- Rear half of the low cover over a pool cleaner's foot. With a front half it closes round the body's upright waist and keeps the body's two shells shut there.
- Datum: floor under the foot's centre; x to the rear, z up.
- Waist: rounded, x = −46 to 50, about 50 mm wide. The piece slides in from behind.
- It stands on ribs at z = 37.45, over a soft pad whose top is at z = 37.2 and whose sides are at y = ±62. The body's belly is at z = 44.
- Front half: 154 mm outside, skirt from z = 30.3, inside radius 74.8 mm. In each end of its skirt is an upright rib, front face at x = 15.15, inner edge at y = ±65.3. Seen from above, its rear edge on each side runs just ahead of an arc through x = −6, 13 and 42 at y = ±12, ±46 and ±76.
- The owner must part the halves from below with bare fingers to change the pad.
- Water must drain out. Chlorine and sun; 40,000 a year.

Only about 7 mm lies between pad and belly, so the piece is a thin dome, 2.2 mm thick, with its highest face at 43.8 mm. An inner lip stands on the ribs and follows the waist with 0.1 to 0.25 mm of gap, which keeps the shells from spreading. The outside matches the front half's 154 mm.

Screws would need a tool and would rust. Two tongues, 1.6 mm thick, reach forward between pad and skirt instead. Each has a barb that hooks 0.7 mm over the front face of the front half's rib. The tongue is free for about 14 mm behind the barb, so the strain is 1.5 × 1.6 × 0.7 / 14² = 0.9%. The 1.5 mm between tongue and pad leaves room to press it in, but the gap outside it is only 7 to 10 mm, and an adult fingertip is 10 mm thick or more. The front half's skirt is still plain, and behind it the owner can't part the halves with bare fingers. Its designer is therefore asked, before either half is made, for a notch in the skirt outside each tongue's tip, 20 mm wide from x = −6 to 14, open at the rim and reaching up to z = 37, so that a finger can press the tongue in from below and outside.

The rib keeps that finger ahead of x = 15, so each tongue runs on past its barb to x = 4, the middle of the notch. A tip at x = 9 would put only 5 mm of tongue in the notch. With the push at x = 9, each millimetre that the barb moves adds 0.12 mm of travel for every millimetre ahead of it. When the barb lets go, the tip, 11 mm ahead, has moved 0.7 × (1 + 0.12 × 11) = 1.6 mm. It is thinned by 0.5 mm on its inner side, which leaves it 2 mm to the pad.

A 3.5 × 12 mm slot at x = 58 drains the top. ASA stands the sun. Dome, skirt and tongues all draw vertically, with the cavity reaching down onto the tongues, so a two-plate mould is enough.

The part in build123d (millimetres):

```python
"""Back housing. Two barbed tongues reach forward between the foot pad and the front housing's skirt; they are pressed in from below, through notches that this skirt still needs, to part the housings."""

from build123d import *

DRAFT = 0.6
WAIST = [(-46, 0), (-45.8, 7), (-41, 14.5), (-29, 20.5), (-12, 24.6), (2, 25.2), (16, 25), (34, 23), (48.5, 19), (49.8, 12), (50, 0)]
TRAY_TOP_Z = 37.2
COVER_D, COVER_WALL, COVER_RIM_Z, COVER_EDGE_Z, COVER_TOP_Z = 154, 2.2, 30.3, 39.6, 43.6
COVER_GAP = 0.1  # the two housings close round the shells' waist and keep it shut
COVER_EDGE_R = 3.6
COVER_SEAM = [(-6, 12), (13, 46), (42, 76)]
COVER_FOOT_Z = TRAY_TOP_Z + 0.3  # they slide in over the fitted foot pad
PLATEAU = [(36, -18), (70, -27), (74, -13), (65, -11), (65, 11), (74, 13), (70, 27), (36, 18)]
DRAIN_X, DRAIN_SIZE = 58, (3.5, 12)  # slot in the back housing
CLIP_Y, CLIP_T, CLIP_X, CLIP_Z, CLIP_BARB = 63.5, 1.6, (40, 15, 4), (30.8, 36.6), 0.9  # root, barb, tip; the tip lies at the middle of the finger notch that the skirt needs


def shifted(points, by, closed=False):
    """A polygon's corners, moved to the left of its sides by one distance or by one each."""
    corners = [Vector(*tuple(p)[:2]) for p in points]
    ring = [corners[-1], *corners, corners[0]] if closed else [corners[0] * 2 - corners[1], *corners, corners[-1] * 2 - corners[-2]]
    moved = []
    for a, p, b, d in zip(ring, corners, ring[2:], by if isinstance(by, list) else [by] * len(corners)):
        u, v = (p - a).normalized(), (b - p).normalized()
        moved.append((p.X - (u.Y + v.Y) * d / (1 + u.dot(v)), p.Y + (u.X + v.X) * d / (1 + u.dot(v))))
    return moved


def fair(points):
    """A smooth curve inside its control polygon."""
    spans = len(points) - 3
    return Edge.make_bspline(points, [0] * 3 + list(range(spans + 1)) + [spans] * 3, 3)


def closed(edges, *corners):
    """Curves, closed by straight lines through some corners."""
    return Wire([*edges, *Wire.make_polygon([edges[-1] @ 1, *corners, edges[0] @ 0], close=False).edges()])


def tapered(points, low, high, grow):
    """A prism over an anticlockwise polygon that is wider by grow all round at its high end."""
    return Solid.make_loft([Wire.make_polygon([(*p, z) for p in shifted(points, -by, True)]) for z, by in ((low, 0), (high, grow))], ruled=True)


def cover(wall, plateau):
    """The low dome over the foot, set in by wall."""
    r = COVER_D / 2 - wall
    with BuildPart() as part:
        with BuildSketch(Plane.XZ) as section:
            with BuildLine():
                top = Spline((10, COVER_TOP_Z - wall), (45, COVER_TOP_Z - 1.3 - wall), (r - 0.4, COVER_EDGE_Z - wall))
                Polyline(top @ 1, (r, COVER_RIM_Z - wall), (0, COVER_RIM_Z - wall), (0, COVER_TOP_Z - wall), top @ 0)
            make_face()
            fillet(section.vertices().sort_by_distance((r, COVER_EDGE_Z))[0], COVER_EDGE_R - wall)
        revolve(axis=Axis.Z)
        if plateau:
            add(tapered(shifted(PLATEAU, wall, True), COVER_EDGE_Z - 2 - wall, COVER_TOP_Z + 0.2 - wall, -0.8))
    return part.part


def round_waist(gap, low, high, grow):
    """The shells' waist with a gap all round, wider by grow at its high end."""
    def outline(by, z):
        half = shifted(WAIST, by)
        return Wire([fair([(half[0][0], 0, z), *((x, way * w, z) for x, w in half[1:-1]), (half[-1][0], 0, z)]) for way in (1, -1)])

    return Solid.make_loft([outline(gap, low), outline(gap + grow, high)], ruled=True)


def behind_seam(gap, low=25, high=50, grow=0):
    """All that lies behind the seam between the two housings."""
    def outline(by, z):
        near = [(x + by, y, z) for x, y in COVER_SEAM]
        far = [(x, -y, z) for x, y, _ in reversed(near)]
        return closed([Edge.make_three_point_arc(*far), Edge.make_line(far[-1], near[0]), Edge.make_three_point_arc(*near)], (90, near[-1][1], z), (90, far[0][1], z))

    return Solid.make_loft([outline(gap, low), outline(gap + grow, high)], ruled=True)


def housing(plateau):
    """Dome, skirt and the lip that stands on the flange's ribs beside the waist."""
    with BuildPart() as part:
        add(cover(0, plateau))
        add(cover(COVER_WALL, plateau) - round_waist(COVER_GAP + 1.5, COVER_FOOT_Z, COVER_TOP_Z, 0.15), mode=Mode.SUBTRACT)
        add(round_waist(COVER_GAP + 0.15, COVER_FOOT_Z - 1, COVER_TOP_Z + 2, -0.15), mode=Mode.SUBTRACT)
    return part.part


root, barb, tip = CLIP_X
low, high = CLIP_Z
outer = CLIP_Y + CLIP_T
with BuildPart() as tongues:
    with BuildSketch(Plane.XY.offset(low)):
        Polygon((root, CLIP_Y), (root, outer), (barb, outer), (barb, outer + CLIP_BARB), (barb - 1.2, outer + CLIP_BARB), (tip, outer - 0.4), (tip, CLIP_Y + 0.5), (tip + 5, CLIP_Y))  # thinner at the tip, which moves furthest toward the pad
    extrude(amount=high - low, dir=(0, 0, 1), taper=-DRAFT)
    mirror(about=Plane.XZ)
with BuildPart() as part:
    with BuildSketch(Plane.XY.offset(high - 1)):
        with Locations((root - 2, 0)), GridLocations(0, CLIP_Y + outer, 1, 2):
            Rectangle(root - 2 - barb, CLIP_T + 0.4, align=(Align.MAX, Align.CENTER))
    extrude(amount=3.2, taper=-DRAFT)
    add(housing(True))
    add(behind_seam(0.4, grow=-0.35), mode=Mode.INTERSECT)
    add(tongues.part)
    with Locations((DRAIN_X, 0, COVER_TOP_Z)):
        Box(*DRAIN_SIZE, 6, mode=Mode.SUBTRACT)

result = part.part
```
